When a 12 kV disconnector stands open, this contact earths one pair of its blades and helps to hold them there by friction. The datum is the front face of a steel rail, at a height 187 mm above the blades' pivot; the pivot lies 35 mm behind that face. The blades are 50 mm wide and reach 214 mm from the pivot. They swing up towards the rail and stop at 62 degrees above horizontal. They are 9 mm apart when free, should be spread to 10, and press with about 220 N a side. The rail's face runs from 12 mm below the datum height to 13 above, where the last 8 mm are rounded. Two M8 weld studs stand on it at that height, 40 mm apart, with 9 mm collars at their roots. It carries no load current. 3,000 are needed a year.

A blade pair must slide over a thin nose that stands well out from a narrow rail, which calls for a T. Milled from solid copper, it would turn a 73 cm3 block into a 16 cm3 part. So I forge it with 2 mm of stock and mill the nose and both faces of the foot; the foot's ends keep the 3 degree forging draft. Silver plating keeps the contact face good.

The nose is 10 mm thick and 18 high, and reaches 63 mm from the rail. That brings its tip to about the middle of the blades' width when they stop. The tip is a full 5 mm radius, because the blades' leading edges meet it first and have to be spread there.

The foot is 64 x 18 x 6 mm and bears on the flat of the rail's face; its top 4 mm stand over the rounding. Its two holes are 10 mm, to pass over the studs' collars.

The part in OpenSCAD (millimetres):

```openscad
// Frame tab. Earths the open blades.

$fn = 96;

FORGE_DRAFT = 3;
TONGUE_T = 10;
TAB_H = 63;
TAB_W = 18;
TAB_FOOT = 64;
TAB_FOOT_T = 6;
TAB_PITCH = 40;
TAB_HOLE = 10;
EDGE_R = 1.5;

eps = 0.01;

// Foot seen along y: ends drafted both ways from the middle, edges rounded
module foot_profile() {
    z = TAB_W / 2 - EDGE_R;
    x = TAB_FOOT / 2 - z * tan(FORGE_DRAFT) - EDGE_R / cos(FORGE_DRAFT);
    hull() {
        for (sx = [-1, 1], sz = [-1, 1])
            translate([sx * x, sz * z])
                circle(r = EDGE_R);
        polygon([
            [-TAB_FOOT / 2, 0], [0, -TAB_W / 4],
            [TAB_FOOT / 2, 0], [0, TAB_W / 4]
        ]);
    }
}

module foot() {
    translate([0, TAB_FOOT_T, 0])
        rotate([90, 0, 0])
            linear_extrude(TAB_FOOT_T)
                foot_profile();
}

module tongue() {
    linear_extrude(TAB_W, center = true)
        hull() {
            translate([0, TAB_H - TONGUE_T / 2])
                circle(d = TONGUE_T);
            translate([-TONGUE_T / 2, TAB_FOOT_T / 2])
                square([TONGUE_T, TAB_FOOT_T]);
        }
}

difference() {
    union() {
        foot();
        tongue();
    }
    for (x = [-TAB_PITCH / 2, TAB_PITCH / 2])
        translate([x, TAB_FOOT_T + eps, 0])
            rotate([90, 0, 0])
                cylinder(d = TAB_HOLE, h = TAB_FOOT_T + 2 * eps);
}
```
